The upper end wall over a mill's drive carries two fans and the main switch.

- Datum: the machine's centreline (rear positive) and the hood's lower edge.
- Front and rear walls have folded returns in this wall's plane, with their edges at ±490 mm. The roof's folded edge comes down to 611 mm.
- Behind the wall, the switchgear box takes up everything in front of -198 mm, from 44 to 608 mm high. The rest is open to motor and reducer.
- Drive fan, 3.2 kg, 1600 m³/h: middle at 60 mm, 425 mm up. Its ring is 258 mm across, with four M5 screws at ±140 mm.
- Filter fan for the box, 1.2 kg: middle at -325 mm, 205 mm up. Its collar is 222 mm square, with four M4 screws at ±119 mm.
- Main switch: a 22 mm thread at -460 mm, 485 mm up.
- Both fans are replaced from outside. Build rate: 60 a year.

Two separate air spaces meet this wall, and each needs its own fan. The filter fan opens into the switchgear box at the front, and the large one draws the drive's heat out behind it. The box's back wall meets the plate between the two openings.

The plate is flat, 980 x 611 mm, laser cut from 2 mm DC01. Returns and roof edge already form the corners, so it is simply welded in between them and needs no folds.

The drive fan's opening is 260 mm across, 1 mm clear round its ring. At 1600 m³/h the air passes it at 8.4 m/s (0.444 m³/s / 0.053 m²). The filter fan has a 223 mm square cut-out, and the switch a 22.5 mm hole.

For the fans' screws there are four 6.4 mm and four 5.4 mm holes, drilled to size for M5 and M4 clinch nuts. With those in place, either fan comes off from outside with a single tool.

The part in build123d (millimetres):

```python
"""Hood end."""

from functools import cache
from build123d import *

HALF_DEPTH = 530
SHEET = 2
RETURN = 40
HOUSING_TOP = 1378
BELT_Z = 735
JAMB_Y = HALF_DEPTH - RETURN
EAVE = 32
HOOD_FAN_AT = (60, 1160)
HOOD_FAN_D = 260
HOOD_FAN_SCREWS = [(a, b) for a in (-140, 140) for b in (-140, 140)]
DEVICE_HOLE = 22.5
FAN_AT = (-325, 940)
FAN_CUTOUT = 223
ISOLATOR_AT = (-460, 1220)
FAN_SCREWS = [(a, b) for a in (-119, 119) for b in (-119, 119)]
CLINCH = {4: (5.4, 7.9, 2), 5: (6.4, 8.7, 2), 6: (8.7, 11, 4)}  # hole, body and height
ADD, CUT = Mode.ADD, Mode.SUBTRACT
UP = (Align.CENTER, Align.CENTER, Align.MIN)
TO = {"+x": Rot(0, 90, 0), "-x": Rot(0, -90, 0), "+y": Rot(-90, 0, 0), "-y": Rot(90, 0, 0), "+z": Rot(0, 0, 0), "-z": Rot(180, 0, 0)}
ORIGIN = [(0, 0, 0)]


def on(point, way="+z", spin=0):
    """A place at point, with its z along way."""
    return Pos(*point) * TO[way] * Rot(0, 0, spin)


def span(size):
    """From and to: a pair as it is, a number about zero."""
    return sorted(size) if isinstance(size, (tuple, list)) else (-size / 2, size / 2)


def width(pair):
    return pair[1] - pair[0]


def middle(pair):
    return (pair[0] + pair[1]) / 2


def at_z(z, points):
    return [(x, y, z) for x, y in points]


def shifted(points, du, dv):
    return [(u + du, v + dv) for u, v in points]


def block(x, y, z, mode=ADD):
    x, y, z = span(x), span(y), span(z)
    with Locations((middle(x), middle(y), middle(z))):
        Box(width(x), width(y), width(z), mode=mode)


def boss(d, length, way="+z", points=ORIGIN, mode=ADD):
    with Locations(*[on(p, way) for p in points]):
        Cylinder(d / 2, length, align=UP, mode=mode)


def drill(d, depth, way="+z", points=ORIGIN):
    boss(d, depth, way, points, CUT)


def filter_opening():
    block(FAN_CUTOUT, FAN_CUTOUT, (0, SHEET), CUT)
    drill(CLINCH[4][0], SHEET, "+z", at_z(0, FAN_SCREWS))


@cache
def make_hood_end():
    with BuildPart() as wall:
        block(2 * JAMB_Y, (0, HOUSING_TOP - EAVE - BELT_Z), (0, SHEET))
        drill(DEVICE_HOLE, SHEET, "+z", at_z(0, shifted([ISOLATOR_AT], 0, -BELT_Z)))
        with Locations((FAN_AT[0], FAN_AT[1] - BELT_Z, 0)):
            filter_opening()
        with Locations((HOOD_FAN_AT[0], HOOD_FAN_AT[1] - BELT_Z, 0)):
            drill(HOOD_FAN_D, SHEET)
            drill(CLINCH[5][0], SHEET, "+z", at_z(0, HOOD_FAN_SCREWS))
    return wall.part


result = make_hood_end()
```
